A transformer coil has to be wound round a core yoke that has a leg at each end, so its bobbin must close round the yoke. Design the half that meets its mate at the yoke's mid-plane. Datum: yoke centre, x along it.
- Yoke with its film: 16.4 x 5.2 mm, unground, needing 0.3 mm of play; 35.8 mm between the legs.
- Winding: six layers, 4.5 mm high, plus 0.2 mm of tape. Layers have up to 17 turns of two wires side by side, each 0.72 mm over the enamel.
- A 1.35 mm tail leaves at each end, one of them from the first layer, at y -6, downward.
- Room: |y| up to 15.4, 9.2 below the centre and 10 above. Core supports fill |x| 14.4 to 15.6 within |y| 10.3.
- It carries winding tension, then is cast in resin. Flame class V-0.
- 200,000 a year, two to a transformer.

Both halves can come from one cavity shape if turning one over about x makes its mate. Each therefore has two pegs on one side and two holes on the other, 1.6 mm in 1.8 mm. They sit on bosses at y ±12.7, outside the core supports. The halves are glued, and the winding then binds them.

Glass-filled PBT of a flame-retardant grade, injection moulded, stays stiff under the wire's pull and meets V-0. The barrel wall is 1.2 mm round a 17.0 x 5.8 mm bore, with 2 mm outside corners over which the wire can bend.

Seventeen pairs of wires need 17 x 2 x 0.72 = 24.5 mm, so the flanges stand 24.8 mm apart. They are 1.1 mm thick. At 29 mm across and 9 mm from the mid-plane, they just overtop winding and tape. A slot in each flange, 1.9 mm wide at the edge and 1.8 mm at the foot, reaches down to the barrel, so the tail can leave from the first layer. Everything draws square to the joint face, without slides.

The part in build123d (millimetres):

```python
"""Bobbin half. The lower half; turned over about x, it is the upper one. The two are pegged and glued together before winding."""

from math import radians, tan
from build123d import *

DRAFT = 0.5
SLOPE = tan(radians(DRAFT))
PLAY = 0.2
CORE_D = 16
BUILD = 4.8
CORE_PLAY = 0.3  # a side, between the bore and the unground yoke in its film
FILM = 0.2
BOBBIN_L, BARREL_T, BARREL_R = 27, 1.2, 2
BORE_D, BORE_H = CORE_D + 2 * (FILM + CORE_PLAY), BUILD + 2 * (FILM + CORE_PLAY)
BARREL_D, BARREL_H = BORE_D + 2 * BARREL_T, BORE_H + 2 * BARREL_T
FLANGE_D, FLANGE_H, FLANGE_T = 29, 18, 1.1
COIL_L = BOBBIN_L - 2 * FLANGE_T
BOSS_X, BOSS_Y, BOSS_D, PEG_D, PEG_L = 14.3, 12.7, 3.6, 1.6, 2
TAIL_Y = -6
TAIL_SLOT = 2
UP, DOWN = (Align.CENTER, Align.MIN), (Align.CENTER, Align.MAX)
STANDING = (Align.CENTER, Align.CENTER, Align.MIN)


def under(z):
    """The level z, facing down."""
    return Plane((0, 0, z), x_dir=(-1, 0, 0), z_dir=(0, 0, -1))


with BuildPart() as bobbin:
    with BuildSketch(under(0)):
        Rectangle(COIL_L + FLANGE_T, BARREL_D)
    extrude(amount=BARREL_H / 2, taper=DRAFT)
    fillet(bobbin.edges().filter_by(Axis.X).group_by(Axis.Z)[0], BARREL_R)
    with BuildSketch(under(0)):
        with GridLocations(BOBBIN_L - FLANGE_T, 0, 2, 1):
            Rectangle(FLANGE_T, FLANGE_D)
    extrude(amount=FLANGE_H / 2, taper=DRAFT)
    with BuildSketch(under(0)):
        with GridLocations(2 * BOSS_X, 2 * BOSS_Y, 2, 2):
            Circle(BOSS_D / 2)
    extrude(amount=PEG_L, taper=DRAFT)
    with Locations((-BOSS_X, -BOSS_Y), (BOSS_X, -BOSS_Y)):
        Hole((PEG_D + PLAY) / 2)
    with Locations((-BOSS_X, BOSS_Y), (BOSS_X, BOSS_Y)):
        Cylinder(PEG_D / 2, PEG_L, align=STANDING)
    chamfer(bobbin.edges().group_by(Axis.Z)[-1], PLAY)
    # The bore, and a slot in each flange that reaches the first layer of the winding
    with BuildSketch(Plane.YZ):
        Trapezoid(BORE_D + BORE_H * SLOPE, BORE_H / 2, 90 - DRAFT, rotation=180, align=UP)
        with Locations((TAIL_Y, -BARREL_H / 2)):
            Trapezoid(TAIL_SLOT, FLANGE_H / 2, 90 - DRAFT, align=DOWN)
    extrude(amount=BOBBIN_L, both=True, mode=Mode.SUBTRACT)

result = bobbin.part
```
